We need the top and two long sides of the carrier's body, which keeps hose water off the power unit and electrics. The end walls are separate sheets, welded in later.

Measure from the middle of the deck's underside: x right, y rear, z up. The deck is 892 x 1292 mm, and the shell drops over its edge. Units inside stand up to z 306. An arm's round mount, 290 mm across, rises through the top at 216/438, from z 325 to 350. It moves slightly under load and must not touch the shell; a rubber ring seals the gap. The arm sweeps just above the mount.

A flat hatch lies in the top, with corners at -390/-590, 390/-590, 390/240, 10/240, 10/590 and -390/590, all of 30 mm radius. An antenna with an M22 stud stands at 70/605, and a 22 mm stop button in the left wall at y -500, z 180. Mass counts. Five a year.

One sheet with two bends gives the top and both sides without a seam along the upper edges, where water would stand. It is 3 mm 5052-H32, which bends well and welds to the end walls. With its openings it weighs about 10 kg, against 28 kg in steel.

The shell is 900 mm wide, 1,300 mm long and 340 mm high. Inside it is 894 mm wide, so it clears the deck by 1 mm on each side. Its underside at z 337 clears the tallest unit by 31 mm, and its top stays 10 mm below the upper face of the arm's mount. The bends have a 4 mm inside radius.

The mount passes through a 294 mm hole, 2 mm clear all round, so the arm's movement never reaches the sheet. The hatch opening follows the hatch at 1 mm. About 50 mm of sheet remains between the two openings. Antenna and stop button have 22.5 mm holes. All of these are cut in the flat, before bending.

CAD program (build123d, mm):

```python
"""Body shell."""

from collections import defaultdict
from types import SimpleNamespace as Sizes
from build123d import *

X, Y, Z = Vector(1, 0, 0), Vector(0, 1, 0), Vector(0, 0, 1)
EDGE_BREAK = 0.3  # all open cut edges are broken by hand with a belt file before coating; drawn on the large sheets and plates
SLEW_RANGE = 135
HIGH = Sizes(name="high", base=(216, 438, 790), middle=5, free=(-SLEW_RANGE, SLEW_RANGE), slew=-17, shoulder=67, elbow=-140, pitch=-21, yaw=15, roll=-17)
FLANGE_D = 290
BODY = (900, 1300, 340)
BODY_Z = 440
BODY_T = 3
BODY_BEND = 4
HATCH = [(-390, -590), (390, -590), (390, 240), (10, 240), (10, 590), (-390, 590)]
STOP_BUTTONS, STOP_HOLE = [((-200, BODY[1] / 2, 620), Y), ((-BODY[0] / 2, -500, 620), -X)], 22.5
ANTENNA_AT = (70, 605)
HOLE_CHART = []  # every hole of the pieces built so far, for the shop's drilling programs


def side(y=0):
    """The plane at y for side outlines (x, z); its normal is -y."""
    return Plane.XZ.offset(-y)


def outline(points):
    """A face from corners (u, v) or (u, v, radius)."""
    if sum(a[0] * b[1] - a[1] * b[0] for a, b in zip(points, [*points[1:], points[0]])) < 0:
        points = points[::-1]
    with BuildSketch(mode=Mode.PRIVATE) as sketch:
        Polygon(*[p[:2] for p in points], align=None)
        for p in points:
            if len(p) > 2:
                fillet(sketch.vertices().sort_by_distance((*p[:2], 0))[0], p[2])
    return sketch.sketch.face()


def turn(points, mode=Mode.ADD):
    """Revolves corners (diameter, z) or (diameter, z, chamfer) about z."""
    corners = []
    for before, p, after in zip([points[-1], *points], points, [*points[1:], points[0]]):
        here = Vector(p[0] / 2, p[1])
        corners += [here + (Vector(q[0] / 2, q[1]) - here).normalized() * p[2] for q in (before, after)] if len(p) > 2 else [here]
    revolve(Plane.XZ * outline([(c.X, c.Y) for c in corners]), Axis.Z, mode=mode)


def cut(face, amount):
    extrude(face, amount=amount, mode=Mode.SUBTRACT)


def break_edges(thickness):
    """Chamfers the cut edges on both faces of a flat or bent sheet."""
    normals = defaultdict(list)
    for face in faces():
        for edge in face.edges():
            normals[edge].append(face.normal_at(edge @ 0.5))
    square = [edge for edge, meeting in normals.items() if abs(meeting[0].dot(meeting[-1])) < 0.1]
    chamfer([edge for edge in square if abs(edge.length - thickness) > 0.01], EDGE_BREAK)


def sink_holes(points, along, steps, tip=0, **kind):
    """Holes that enter at the points; steps are (diameter, depth) from the mouth inward."""
    with BuildPart(mode=Mode.PRIVATE) as tool:
        turn([(0, 0), *steps, (0, steps[-1][1] + tip)])
    with Locations(*[Plane(p, z_dir=along) for p in points]):
        add(tool.part, mode=Mode.SUBTRACT)
    HOLE_CHART.extend(dict(at=tuple(Vector(p)), along=tuple(along), **kind) for p in points)


def drill(points, along, d, depth, finish=None):
    sink_holes(points, along, [(d, 0), (d, depth)], d=d, depth=depth, finish=finish)


def offset_corners(points, gaps):
    """Corners of a polygon whose sides are each moved to their left by a gap."""
    sides = []
    for a, b, gap in zip(points, [*points[1:], points[0]], gaps):
        way = (Vector(b[:2]) - Vector(a[:2])).normalized()
        sides.append((Vector(a[:2]) + Z.cross(way) * gap, way))
    return [tuple(p + u * ((q - p).cross(v).Z / u.cross(v).Z))[:2] for (p, u), (q, v) in zip([sides[-1], *sides], sides)]


def turns_left(a, b, c):
    return (b[0] - a[0]) * (c[1] - b[1]) - (b[1] - a[1]) * (c[0] - b[0]) > 0


def bends(path, thickness, radius):
    """The corners of a path, with the radii of a sheet that lies on its left."""
    return [path[0], *[(*b, radius + thickness * turns_left(a, b, c)) for a, b, c in zip(path, path[1:], path[2:])], path[-1]]


def folded(path, thickness, radius):
    """The section of a bent sheet that lies on the left of a path."""
    ends = [tuple(Vector(p) + Z.cross((Vector(b) - Vector(a)).normalized()) * thickness)[:2] for p, a, b in ((path[0], *path[:2]), (path[-1], *path[-2:]))]
    far = [ends[0], *offset_corners(path, [thickness] * len(path))[1:-1], ends[1]]
    return outline(bends(path, thickness, radius) + bends(far[::-1], thickness, radius))


BODY_IN = [size / 2 - BODY_T for size in BODY[:2]]
BODY_PATH = [(-BODY_IN[0], 0), (-BODY_IN[0], BODY[2] - BODY_T), (BODY_IN[0], BODY[2] - BODY_T), (BODY_IN[0], 0)]


def hatch_edge(inset):
    return offset_corners(HATCH, [inset] * len(HATCH))


def hatch_face(inset=0):
    edge = hatch_edge(inset)
    return outline([(*b, 30 - inset if turns_left(a, b, c) else 30 + inset) for a, b, c in zip([edge[-1], *edge], edge, [*edge[1:], edge[0]])])


with BuildPart() as shell:
    extrude(side() * folded(BODY_PATH, BODY_T, BODY_BEND), amount=BODY[1] / 2, both=True)
    drill([(*HIGH.base[:2], BODY[2])], -Z, FLANGE_D + 4, BODY_T)
    cut(Pos(Z=BODY[2]) * hatch_face(-1), -BODY_T)
    break_edges(BODY_T)
    drill([(*ANTENNA_AT, BODY[2])], -Z, STOP_HOLE, BODY_T)
    drill([Vector(STOP_BUTTONS[1][0]) - Z * BODY_Z], X, STOP_HOLE, BODY_T)

result = shell.part
```
